Small pieces are to connect a robot's ABS body covers to its two decks. There are sixteen per robot, so 3,200 a year, and one design must serve top and bottom.

Each is fixed to the inside of a cover, which is nearly flat there (1,500 mm radius) and must show nothing outside, and lies on a deck. At the lower deck a 5 mm pin stands up 8 mm, 19 mm in from the cover's inner face; the cover is lowered onto it. At the upper deck an M5 × 20 screw comes from above at the same distance, into a nut under the 3 mm plate. Allow for 100 N pulling the cover outward at any one of them.

Bonding to ABS covers is easiest with ABS, where one solvent or adhesive suits both sides. Flat blocks routed from 12 mm sheet need no mould, and the hole is drilled in the same clamping. They must not be cut by laser: ABS this thick melts and chars, and its fumes contain hydrogen cyanide.

The block is 18 mm wide and 28 mm long. Its square end is the bonded face, 18 × 12 = 216 mm², so 100 N outward loads the glue with 0.46 MPa. Across 18 mm the cover's curve departs by less than 0.03 mm, so a flat end is good enough.

A single 5.5 mm hole, 19 mm from that face, fits both the 5 mm pin below and the M5 screw above. The 12 mm thickness covers the pin's 8 mm and leaves the screw 5 mm beyond the plate for its nut. The inner corners are rounded to 5 mm.

The model, in CadQuery:

```python
"""Shell lug."""

import cadquery as cq

LUG_W = 18
LUG_L = 28
LUG_T = 12
LUG_HOLE = 19
CLEAR = {3: 3.4, 4: 4.5, 5: 5.5, 6: 6.6, 8: 9, 12: 12.5}

result = (
    cq.Workplane("XY")
    .box(LUG_W, LUG_L, LUG_T, centered=(True, False, False))
    .edges("|Z and >Y")
    .fillet(5)
    # Round hole through the lug
    .cut(cq.Workplane("XY").center(0, LUG_HOLE).circle(CLEAR[5] / 2).extrude(LUG_T))
)
```
